- The pinion that turns a servo's output gear; 340 rpm, greased, on a fixed 2 mm hardened pin.
- Along the pin, from the lower shoulder as datum: another gear reaches up to 3.25, and the upper shoulder is at 10.5. The two gears share 0.2 of float.
- Output gear: anodised aluminium, 40 teeth, module 0.4, 25°, shift -0.25, 10.4 away, face 3.5 to 7.9. Ratio 12:40; it turns 180° between its stops. Tooth force 104 N at stall, after friction, with shocks from the steering.
- It carries a hardened 45-tooth wheel at 8.35 to 10.25, above the output gear, which brings 0.28 N m.
- Play on the pin should stay near 0.02, as it shows at the horn.
- The shop grinds no bores under 3 mm. 20,000 a year.

In a full sweep of the output gear each tooth of this pinion works 1.7 times on average and one of the output gear's at most once, and the pinion should outlast several output gears. It is therefore case-hardened 16MnCr5, turned, reamed and hobbed first.

Twelve teeth at module 0.4 with a shift of +0.25 give a 4 mm root circle, so nearly 1 mm of steel stays over the bore. The teeth are 5.05 long and cover the 4.4 face at either end of the float.

The hub for the wheel is at the top, 3.7 across and 2.05 long. It is smaller than the root circle, so the tooth ends form the wheel's seat. It is ground after hardening for a fine press fit and stands 0.15 proud as the thrust face.

The bore is 2.02, reamed before hardening and gauged after. Under the hub and for 0.8 beyond it is 0.03 wider, because the pressed wheel closes it.

CAD program (build123d, mm):

```python
"""Pinion C, drawn upside down: z = 0 is the thrust face of the hub, which is the top end in the servo."""

from math import acos, cos, pi, radians, sin, tan
from build123d import *

LAST_STAGE = (0.4, 12, 40, 0.25, 25)  # C to the output gear; at stall 790 MPa on the pitch line and 175 MPa at the 7075 roots
BACKLASH = 0.015
CLOSE_BORE = 2.02
THRUST = 0.15
HUB_RELIEF, RELIEF_RUN_ON = 0.03, 0.8  # the bore is wider under a pressed wheel, which closes it, and so far past the shoulder
HUB_C_D = 3.7
WHEEL_C_W = 1.9
PINION_C_L = 7.1
TURNED_BREAK = 0.15
UP = (Align.CENTER, Align.CENTER, Align.MIN)


def level(z):
    return Plane.XY.offset(z)


def tip_radius(gear):
    module, teeth, shift, _ = gear
    return module * (teeth / 2 + 1 + shift)


def pinion_of(stage):
    return stage[0], stage[1], stage[3], stage[4]


def gear_plan(gear, backlash=BACKLASH):
    """An involute spur gear with a tooth on +x."""
    module, teeth, shift, pressure_angle = gear
    alpha, pitch_r = radians(pressure_angle), module * teeth / 2
    base_r, tip_r, root_r = pitch_r * cos(alpha), tip_radius(gear), pitch_r - module * (1.25 - shift)
    foot_r, thickness = max(base_r, root_r), module * (pi / 2 + 2 * shift * tan(alpha)) - backlash
    radii = [foot_r + (tip_r - foot_r) * (k / 4) ** 1.5 for k in range(5)]

    def half(r):
        roll = acos(min(1, base_r / r))
        return thickness / (2 * pitch_r) + tan(alpha) - alpha - tan(roll) + roll

    def at(r, angle):
        return r * cos(angle), r * sin(angle)

    edges, step = [], 2 * pi / teeth
    for middle in (k * step for k in range(teeth)):
        for side in (-1, 1):
            edges.append(Edge.make_spline([Vector(at(r, middle + side * half(r))) for r in radii]))
            if root_r < base_r:
                edges.append(Edge.make_line(at(root_r, middle + side * half(foot_r)), at(foot_r, middle + side * half(foot_r))))
        edges.append(Edge.make_three_point_arc(at(tip_r, middle - half(tip_r)), at(tip_r, middle), at(tip_r, middle + half(tip_r))))
        edges.append(Edge.make_three_point_arc(at(root_r, middle + half(foot_r)), at(root_r, middle + step / 2), at(root_r, middle + step - half(foot_r))))
    return Face(Wire(edges))


stage = LAST_STAGE
length = PINION_C_L
bore = CLOSE_BORE
hub_d = HUB_C_D
hub_l = WHEEL_C_W + THRUST
pressed = True

with BuildPart() as part:
    Cylinder(hub_d / 2, hub_l, align=UP)
    chamfer(part.edges().group_by(Axis.Z)[0], TURNED_BREAK)
    with BuildSketch(level(hub_l)):
        add(gear_plan(pinion_of(stage)))
    extrude(amount=length - hub_l)
    Cylinder(bore / 2, length, align=UP, mode=Mode.SUBTRACT)
    if pressed:
        Cylinder((bore + HUB_RELIEF) / 2, hub_l + RELIEF_RUN_ON, align=UP, mode=Mode.SUBTRACT)

result = part.part
```
